A black box on the front of a robot's neck holds two cameras and a microphone that face the patient. Only 10 are made a year, and patients look straight at it.

Measured down from the neck ring's top edge, and out from its axis:
- The ring's outside has a radius of 189 down to 50, then widens to 202 at 66. It is 91.5 high, with rounded corners.
- M4 screws come from inside the ring at ±20 degrees, 21 down. The cables enter straight ahead, 31 down, through a grommet 25 mm across.
- The turning head's rim passes 4 above the ring's top edge.
- Both cameras have a 32 mm square board with holes on a 26 mm square. The lenses are 26 and 20 mm across, and end 18 in front of the board. The microphone is 9.7 mm across.
- All three look level, 46 down. Together they weigh 40 g.

The back has to follow a ring that steps and curves, and the inside needs posts at set depths. Printing in PA12 gives both without a tool; the box is then smoothed and painted black.

It is 150 mm wide and 72 high, from 11 to 83 mm down, so the head's rim clears it by 15. The face lies 288 mm from the axis and is 3 mm thick; the other walls are 2.5.

The camera boards sit on posts 14 mm long behind the face. With its 3 mm the lenses end 1 mm proud, and a 1 mm raised ring surrounds the larger one. The smaller lens lies in a shallow dish. The microphone is glued behind the face, over a 5.3 mm hole with a dish of its own. Posts have 1.7 mm pilot holes for tapping screws.

The upper corners are left solid and take brass M4 inserts for the screws from the ring. The rest of the back is open, so boards and cables go in from behind.

CAD program (OpenSCAD, mm):

```openscad
// Camera box. The origin is on the neck ring's axis, on the floor under the robot: x points to the patient, z up. The ring's top edge is at z = 928.

$fn = 96;
eps = 0.01;

PANEL_T = 1.5;
SHELL_T = 3;
WALL = 2.5;
SEAM = 0.3;
INSERT_D = 4;
INSERT_L = 6;
AXIS_DROP = 38;  // the neck ring's floor lies under a plate this far above the shoulders' axis
PILOT_HOLE = 1.7;
TORSO_R = 150;
SHOULDER_Z = 800;
TOP_Z = SHOULDER_Z + AXIS_DROP;
NECK_R = 189;
NECK_BULGE_R = 202;
NECK_CORNER = 18;
NECK_BULGE_Z = 862;
NECK_STEP_Z = 878;
NECK_TOP = 928;
NECK_Z = TOP_Z - PANEL_T;
BOX_X = 288;
BOX_W = 150;
BOX_Z = [845, 917];
LENS_Z = 882;
COLOUR_Y = 42;
THERMAL_Y = -28;
MIC_Y = -54;
COLOUR_D = 26;
THERMAL_D = 20;
MIC_HOLE = 5;
CAMERA_PITCH = 26;
CAMERA_BOSS = 14;
BOX_BLEND = 10;
LENS_RING = 32;
THERMAL_DISH = 28;
MIC_DISH = 12;
DISH_DEEP = 1.8;
FLUTE = [26, 0.8];  // width, depth
BOX_SCREW_TURN = 20;
BOX_SCREW_Z = 907;

NECK_OUTSIDE = [
    [0, 0],
    [NECK_BULGE_R, 0],
    [NECK_BULGE_R, NECK_BULGE_Z - NECK_Z],
    [NECK_R, NECK_STEP_Z - NECK_Z],
    [NECK_R, NECK_TOP - NECK_Z],
    [0, NECK_TOP - NECK_Z]
];
NECK_RADII = [NECK_CORNER, 10, 8, 1];

flute = pow(FLUTE[0], 2) / (8 * FLUTE[1]) + FLUTE[1] / 2;

function unit(v) = v / norm(v);

// The arc that rounds corner p on the way from a to b.
function corner(a, p, b, r, steps = 24) =
    let (
        u = unit(a - p),
        v = unit(b - p),
        half = acos(u * v) / 2,
        centre = p + unit(u + v) * r / sin(half),
        from = p + u * r / tan(half) - centre,
        start = atan2(from[1], from[0]),
        turn = (cross(v, u) > 0 ? 1 : -1) * (180 - 2 * half)
    )
    [for (i = [0:steps])
        let (angle = start + turn * i / steps)
        centre + r * [cos(angle), sin(angle)]];

module rounded_rectangle(w, h, r) {
    offset(r = r) square([w - 2 * r, h - 2 * r], center = true);
}

// The room that the neck ring takes.
module neck() {
    last = len(NECK_OUTSIDE) - 1;
    points = [
        NECK_OUTSIDE[0],
        for (i = [1:last - 1])
            each corner(NECK_OUTSIDE[i - 1], NECK_OUTSIDE[i], NECK_OUTSIDE[i + 1], NECK_RADII[i - 1]),
        NECK_OUTSIDE[last]
    ];
    translate([0, 0, NECK_Z])
        rotate_extrude($fn = 720)
            polygon(points);
}

// The camera box's outer body, or with the walls of its sides and its face the room in it.
module box_body(wall, face) {
    intersection() {
        translate([TORSO_R, 0, 0])
            rotate([90, 0, 90])
                linear_extrude(BOX_X - TORSO_R)
                    difference() {
                        translate([0, (BOX_Z[0] + BOX_Z[1]) / 2])
                            rounded_rectangle(BOX_W - 2 * wall, BOX_Z[1] - BOX_Z[0] - 2 * wall, 5 - wall);
                        if (wall > 0)
                            for (side = [-1, 1])  // ribs for the inserts
                                translate([side * BOX_W / 2, BOX_Z[1]])
                                    square(32, center = true);
                    }
        linear_extrude(NECK_TOP)
            rounded_rectangle(2 * (BOX_X - face), BOX_W - 2 * wall, BOX_BLEND - wall);
    }
}

// On the box's face, with z out of it.
module outside(y) {
    translate([BOX_X, y, LENS_Z]) rotate([0, 90, 0]) children();
}

// On the end of each camera boss, with z into the box.
module at_bosses() {
    for (y = [COLOUR_Y, THERMAL_Y], u = [-1, 1], v = [-1, 1])
        translate([BOX_X - SHELL_T - CAMERA_BOSS, y + u * CAMERA_PITCH / 2, LENS_Z + v * CAMERA_PITCH / 2])
            rotate([0, -90, 0])
                children();
}

module at_box_screws() {
    for (side = [1, -1])
        rotate([0, 0, side * BOX_SCREW_TURN])
            translate([NECK_R, 0, BOX_SCREW_Z])
                rotate([0, -90, 0])
                    children();
}

// A hole that runs down z, from a little outside it.
module hole(d, depth, out = 1) {
    translate([0, 0, -depth]) cylinder(d = d, h = depth + out);
}

difference() {
    union() {
        difference() {
            box_body(0, 0);
            box_body(WALL, SHELL_T);
            neck();
        }
        at_bosses()
            translate([0, 0, -CAMERA_BOSS - eps])
                cylinder(r = 3, h = CAMERA_BOSS + eps);
        outside(COLOUR_Y)  // a ring round the colour lens
            translate([0, 0, -eps])
                cylinder(r1 = LENS_RING / 2, r2 = LENS_RING / 2 - 1, h = 1 + eps);
    }

    at_bosses() hole(PILOT_HOLE, 8);

    // an upright flute through the thermal one
    translate([BOX_X + flute - FLUTE[1], THERMAL_Y, BOX_Z[0] - 1])
        cylinder(r = flute, h = BOX_Z[1] - BOX_Z[0] + 2, $fn = 480);

    for (lens = [[THERMAL_Y, THERMAL_D, THERMAL_DISH], [MIC_Y, MIC_HOLE, MIC_DISH]])
        outside(lens[0])
            translate([0, 0, -DISH_DEEP])
                cylinder(d1 = lens[1], d2 = lens[2], h = DISH_DEEP + eps);

    for (lens = [[COLOUR_Y, COLOUR_D], [THERMAL_Y, THERMAL_D], [MIC_Y, MIC_HOLE]])
        outside(lens[0])
            hole(lens[1] + SEAM, SHELL_T + eps, 2);

    at_box_screws() hole(INSERT_D + 1, INSERT_L + 2);
}
```
